This block holds the left pivot of a sweeping robot's push handle, with the pivot axis 47 mm above the foot on which it stands. A shoulder screw, 10 mm with an M8 end, is its axle and seats 13 mm from the inner face; round it a steel stop claw, 18 mm outside, keys in from the outer face by a half-round lap 8 mm long, with the claw's half on the side that faces forward and 27.5° upward, and brings 70 N·m that tips the block rearward. Two M6 screws rise from the foot, 1 and 17 mm behind the axis and 15 mm from the inner face, the robot's cover passes 10 mm above the axis and 33 mm from the inner face, and 400 are made a year.

The claw's lap settles the material. Its torque presses on one side of the step, a strip 4 × 8 mm about 7 mm from the axis: 70 / 0.007 = 10 kN, or 312 MPa. That is over the yield of 6061, so the block is milled from 7075-T6 plate and anodised.

It is 30 mm thick and ends 9 mm above the axis, inside the cover. The outer face is cut away by half, 8 mm deep, to take the lap and fix the claw's angle.

The block's base reaches 25 mm behind the axis but only 11 mm ahead, because the load tips it rearward. About the rear edge the front screw has a lever of 24 mm and takes about 2.6 kN. Both M6 threads are 14 mm deep.

A 10 mm bore guides the screw's shoulder, all round for 9 mm and on one half for the 8 mm beside the lap. The M8 thread lies behind it.

The part in FreeCAD (millimetres):

```python
"""Left pivot block. z is the pivot and points outward, y points up. It stays on the frame when the shell comes off"""

import FreeCAD as App
import Part
from FreeCAD import Vector

SIDES = (1, -1)
REAR_WELL = (232, 236, 238)

AFT = Vector(0, 1, 0)
PIVOT_Y = 227
PIVOT_Z = 271
SLEEVE_X = 171.5
THICK = 3
TRAY_Z = 201
TRAY_FLOOR = TRAY_Z + THICK
BLOCK_X = 131
BLOCK_T = 30
FOOT_W = 32
FOOT_H = 20
BLOCK_FEET = [REAR_WELL[1] + 8 * k for k in SIDES]
BLOCK_CLAW = 152.5
PIVOT_D, PIVOT_L, BUSH_Z, BUSH_L, WAVE_GAP = 10, 50, 6.7, 15, 0.8
SLEEVE_SEAT = BUSH_Z + BUSH_L
BLOCK_FOOT, BLOCK_REAR, BLOCK_TOP, BLOCK_TAP = TRAY_FLOOR + FOOT_H - PIVOT_Z, REAR_WELL[1] + FOOT_W / 2 - PIVOT_Y, 9, 14
BLOCK_OUTLINE = [(-11, BLOCK_FOOT), (BLOCK_REAR, BLOCK_FOOT), (BLOCK_REAR, BLOCK_FOOT + 18), (11, BLOCK_TOP), (-11, BLOCK_TOP)]
LAP_L = 8
PIVOT_SEAT = SLEEVE_X - BLOCK_X + SLEEVE_SEAT + WAVE_GAP - PIVOT_L
side = 1

outline = [Vector(x, y, 0) for x, y in BLOCK_OUTLINE]
block = Part.Face(Part.makePolygon(outline + outline[:1])).extrude(Vector(0, 0, BLOCK_T))

lap = Part.makeBox(30, 80, LAP_L, Vector(0, -40, BLOCK_T - LAP_L))
lap.rotate(Vector(0, 0, 0), Vector(0, 0, 1), BLOCK_CLAW)
block = block.cut(lap)

block = block.cut(Part.makeCylinder(4, BLOCK_T))
block = block.cut(Part.makeCylinder(PIVOT_D / 2, PIVOT_L, Vector(0, 0, PIVOT_SEAT)))

for y in BLOCK_FEET:
    foot = Vector(y - PIVOT_Y, BLOCK_FOOT, BLOCK_T / 2)
    block = block.cut(Part.makeCylinder(3, BLOCK_TAP, foot, AFT))
    block = block.cut(Part.makeCylinder(2.5, BLOCK_TAP + 4, foot, AFT))

block = block.removeSplitter()
if side < 0:
    block = block.mirror(Vector(0, 0, 0), Vector(1, 0, 0))

result = block
Part.show(result)
```
